- Seals the cover of a robot's elbow motor against its housing, to IP54.
- Datum: the motor's axis; x to the rear, z up.
- Cover rim: a circle of radius 101 mm, run together with a lobe of radius 40 mm centred at x −104, z 54. The notch below the lobe has a 13 mm radius, centred at x −116, z −1.
- Housing opening: radius 82 mm, with a lobe of radius 30 mm that runs from x −70, z 58 to the same lobe centre.
- Four M5 screws at radius 92 mm, at 45°, 112°, 240° and 315° from x towards z.
- Space left when the screws are tight: 0.85 mm.
- Warm motor, oil mist and grinding dust. 400 a year.

Oil mist and a flat joint point to nitrile sheet. At 1 mm it is squeezed by 15 % in the 0.85 mm space. A steel-rule die cuts outline, window and holes in one stroke.

The outside follows the cover's rim, so nothing shows beyond the joint. The window is 1 mm larger than the housing's opening round the motor and at the lobe's outer end: radius 83 mm and 31 mm. Between the two a straight upper edge would run too low. Near x −70 up to 3.7 mm of rubber would hang into the room, where leads pass.

That leaves a band 18 mm wide round the motor and 9 mm round the lobe. Three of the 5.5 mm screw holes lie in the middle of the wide band, with 6 mm of rubber on both sides. The fourth, at 112°, would open into a window that ran straight from the motor to the lobe. About 11 mm of rubber passes outside it, but that screw would have to seal under its head. A plain head is no sure seal, so the joint would miss IP54 there.

So the window has two more corners between the motor and the lobe's end. A hollow one of radius 8 mm about the fourth screw leaves 5 mm of rubber all round its hole. That shuts the way from the screw into the room, and its head needn't seal. A round one of radius 31 mm about x −70, z 58 keeps the edge 1 mm clear of the opening. Above it the band narrows to 7.3 mm.

The part in CadQuery (millimetres):

```python
"""J3 cover gasket, drawn flat: y here is the brief's z (up), and z runs from the housing to the cover."""

import math
import cadquery as cq

GASKET = 1
CLEARANCE = {3: 3.4, 4: 4.5, 5: 5.5, 6: 6.6, 8: 9, 10: 11, 12: 13.5}


def polar(r, angle, at=(0, 0)):
    return (at[0] + r * math.cos(math.radians(angle)), at[1] + r * math.sin(math.radians(angle)))


def grown(outline, by):
    return [(u, v, r + by) for u, v, r in outline]


def arcs(outline):
    """Each corner of an outline as (u, v, r, first angle, sweep)."""
    normals = [
        math.degrees(math.atan2(b[1] - a[1], b[0] - a[0]) - math.acos((a[2] - b[2]) / math.dist(a[:2], b[:2])))
        for a, b in zip(outline, outline[1:] + outline[:1])
    ]
    return [
        (*c, come, (go - come) % 360 - 360 * (c[2] < 0))
        for c, come, go in zip(outline, normals[-1:] + normals[:-1], normals)
    ]


def sketch(outline):
    corners = [
        [polar(r, first + k * sweep / 2, (u, v)) for k in range(3)]
        for u, v, r, first, sweep in arcs(outline)
    ]
    path = cq.Workplane("XY").moveTo(*corners[-1][2])
    for start, middle, end in corners:
        path = path.lineTo(*start).threePointArc(middle, end)
    return path.close()


ELBOW_DRUM = 101
LOBE = [(0, 0, ELBOW_DRUM), (-104, 54, 40), (-116, -1, -13)]  # the motor's cover and its lobe for the leads
COVER_SPOTS = [polar(92, a) for a in (45, 112, 240, 315)]
# Its upper edge leaves rubber round the screw at 112 degrees, and then clears the housing's opening
COVER_GASKET_WINDOW = [(0, 0, 83), (*COVER_SPOTS[1], -8), (-70, 58, 31), *grown(LOBE[1:], -9)]

result = (
    sketch(LOBE)
    .extrude(GASKET)
    .cut(sketch(COVER_GASKET_WINDOW).extrude(GASKET))
    .faces(">Z")
    .workplane(origin=(0, 0, 0))
    .pushPoints(COVER_SPOTS)
    .hole(CLEARANCE[5])
)
```
